- Locates the removable nose block of a model aeroplane, and is the seat against which balance weights are clamped.
- Datum: the front face of the nose bulkhead, at the centre of the block. The part is fixed to this face.
- The nose block has a pocket 51 mm wide, 60 high and 20 deep, with 20 mm corners. It must slide on and off by hand.
- An M5 bolt comes forward through the centre, its head held in the bulkhead. It carries lead discs of up to 50 mm diameter.
- A 2.5 x 16 mm countersunk wood screw rises from below, 4.5 mm ahead of the datum. Its head lies 38.9 mm below centre. It alone retains the block.
- Load: 0.63 kg of lead at 6 g, 37 N, acting 25 mm ahead of the bulkhead.
- One per aircraft, 50 aircraft a year.

Two things meet in this piece: a sliding fit, and a screw that enters its edge. The screw sets the thickness. In 9 mm plywood a 1.7 mm pilot hole on the middle plane has 3.6 mm of wood on each side. The screw's tip ends 22.9 mm below centre, so it bites almost 7 mm.

The outline is 50.5 x 59.5 mm, a quarter of a millimetre inside the pocket all round. That lets the block slide on by hand yet keeps it in line with the fuselage.

The lead's moment is 37 N x 25 mm, about 0.9 N m. The discs bear on nearly the full width of the spigot, so the bolt only has to clamp them. Its hole is 5.3 mm. Four 12 mm holes stand round it. The laser cuts the outline and these holes, and the pilot is drilled afterwards from the lower edge.

CAD program (CadQuery, mm):

```python
"""Nose spigot. The weights are clamped against it. It stands on its rear face, with z forward and y down."""

import cadquery as cq

NOSE_POCKET = (51, 60, 20, 20)
SPIGOT_T, SPIGOT_PLAY, NOSE_SCREW = 9, 0.25, (2.5, 16, 1.7, 2.7, 5)  # the nose block slides on a spigot: its screw's diameter, length, pilot, clearance and head
BALLAST_HOLE = 5.3


def drilled(at, direction, diameter, depth):
    """What a twist drill removes, to the depth of its full diameter."""
    return (
        cq.Workplane(cq.Plane(origin=at, xDir=(1, 0, 0), normal=direction))
        .circle(diameter / 2)
        .extrude(depth)
        .union(
            cq.Workplane(obj=cq.Solid.makeCone(diameter / 2, 0, 0.3 * diameter, cq.Vector(*at) + cq.Vector(*direction) * depth, cq.Vector(*direction)))
        )
    )


SPIGOT_SCREW_DEPTH = 9

width, height, corner = NOSE_POCKET[:3]

part = (
    cq.Workplane("XY")
    .box(width - 2 * SPIGOT_PLAY, height - 2 * SPIGOT_PLAY, SPIGOT_T, centered=(True, True, False))
    .edges("|Z")
    .fillet(corner - SPIGOT_PLAY)
    .faces(">Z")
    .workplane(origin=(0, 0, SPIGOT_T))
    .hole(BALLAST_HOLE)
    .polarArray(16, 45, 360, 4)
    .hole(2 * 6)
    .cut(drilled((0, NOSE_POCKET[1] / 2, SPIGOT_T / 2), (0, -1, 0), NOSE_SCREW[2], SPIGOT_SCREW_DEPTH))
)

result = part
```
